- The screw turns in both directions and moves a nut that swings a model airplane's landing gear leg.
- All distances run from the ball bearing's face on the nut's side.
- Nut: tapped M3 × 0.5, 4.5 mm long. Its centre travels from 8.7 to 28.1 mm, with 0.6 mm more each way if a switch fails.
- Bearing: 2 mm bore, 2.5 mm wide, inner ring 2.8 mm across, shields set back 0.15 mm from the ring's faces. It must carry the screw's thrust both ways.
- Gear wheel: 1.70 mm bore, 2.3 mm long, pressed on beyond the bearing and against its inner ring.
- Far support: a pocket of 2.15 mm diameter, from 33.2 to 36 mm.
- Load: up to 38 N of thrust and 13.4 mN·m; about 2,500 rpm. The nut must not drive the screw back.
- Damp air, greased once. 60,000 a year.

Stainless 304 resists the damp without a coating that would alter a fine thread. At this volume the blank is cut from wire, its ends are extruded and the thread is rolled. The journals are then turned true to the thread.

- The M3 × 0.5 thread has a lead angle of 3.4°, far below its friction angle, so the nut can't drive it back.
- It is 32.5 mm long. The nut's outer end reaches 30.95 mm at most.
- A 2 mm journal, 3 mm long, ends 0.5 mm short of the pocket's floor.
- The thread's end forms the shoulder for the bearing. The journal in the bearing stops 0.1 mm short of the ring's far face, so the pressed-on wheel clamps the ring.
- The wheel's seat is knurled to 1.72 mm, for 0.02 mm of grip. There, at the thinnest section, 13.4 mN·m gives only 13 MPa.

The part in CadQuery (millimetres):

```python
"""Lead screw. Rolled M3, with a journal at each end and a knurled seat for its gear wheel.

Z runs from the thread's far end toward the gear wheel; the bearing's face on the nut's side lies at z = 32.5.
"""

import cadquery as cq

THREAD_D = 3
THREAD_L = 32.5
BEARING_BORE = 2
BEARING_W = 2.5
SPINDLE_L = 3
WHEEL_W = 2
WHEEL_HUB = 0.3
GRIP = 0.02  # the wheel's bore is this much smaller than its seat
WHEEL_BORE = 1.7

JOURNAL_END = THREAD_L + BEARING_W - 0.1  # short of the inner ring's face, so that the wheel's hub bears on the ring
SCREW_END = THREAD_L + BEARING_W + WHEEL_HUB + WHEEL_W

screw = (
    cq.Workplane("XY", origin=(0, 0, -SPINDLE_L))
    .circle(BEARING_BORE / 2).extrude(SPINDLE_L)
    .faces(">Z").workplane().circle(THREAD_D / 2).extrude(THREAD_L)
    .faces(">Z").workplane().circle(BEARING_BORE / 2).extrude(JOURNAL_END - THREAD_L)
    .faces(">Z").workplane().circle((WHEEL_BORE + GRIP) / 2).extrude(SCREW_END - JOURNAL_END)
    .faces("<Z or >Z").edges().chamfer(0.2)
)

result = screw
```
